Two 6804 bearings carry a sampler's upright spindle, and something must hold their inner rings apart while a lock nut clamps the stack. Design that spacer.

Take the lower bearing's upper face as z = 0. The upper bearing's lower face is at z = 139 mm. The inner rings are 20 mm in bore and 23.8 mm across their faces; the outer rings begin at 24.2 mm and stand still while the spindle turns. The stainless spindle is at most 20.01 mm thick between them. Around the spacer is a fixed bore of 28 mm, with a wave washer of 26.4 mm inside diameter near the lower end. The washer preloads the outer rings, so small errors of length do no harm.

Allow 3 kN from the nut. It runs dry inside a closed column; 300 a year.

The spacer may touch only the inner rings, so its end faces decide the shape. I take a tube 24 mm outside and 21 mm inside. A 0.7 mm chamfer brings each end face down to 22.6 mm across, inside the ring's 23.8 and clear of the outer ring at 24.2.

The bore leaves 0.5 mm all round the spindle, so it slides over without scraping a bearing seat. Outside, 1.2 mm remain to the wave washer, or 0.7 mm if the tube sits fully to one side.

Nothing centres the tube, though, and this sets the chamfer. Clamped 0.5 mm aside, the end face reaches a radius of 11.8 mm, still on the inner ring, which ends at 11.9 mm. The outer ring begins at 12.1 mm, and there the chamfer already stands 0.3 mm clear of it. A chamfer of only 0.3 mm would leave a face 23.4 mm across, which could reach 12.2 mm and rub on the standing ring.

With the 0.7 mm chamfer the end face has π/4 x (22.6² - 21²) = 55 mm², so 3 kN presses it with 55 MPa, far below the yield of 6061. Drawn aluminium tube needs only facing to 139 mm and chamfering. The faces must be parallel, because a tilted one would bend the spindle when the nut is tightened.

The model, in CadQuery:

```python
"""Bearing sleeve."""

import cadquery as cq

SLEEVE_LEAD = 0.7  # end chamfers: they keep the faces off the outer rings, even if the tube sits aside
BEARING_W = 7
FRAME_TOP = 72
SPIGOT_L = 3
BARREL_TOP = 222
LOWER_BEARING, UPPER_BEARING = FRAME_TOP - SPIGOT_L, BARREL_TOP - BEARING_W
SLEEVE_D = 24
SLEEVE_BORE = 21

SLEEVE_L = UPPER_BEARING - LOWER_BEARING - BEARING_W

result = (
    cq.Workplane("XY")
    .circle(SLEEVE_D / 2)
    .extrude(SLEEVE_L)
    .faces("<Z or >Z")
    .edges()
    .chamfer(SLEEVE_LEAD)
    .faces(">Z")
    .workplane()
    .hole(SLEEVE_BORE)
)
```
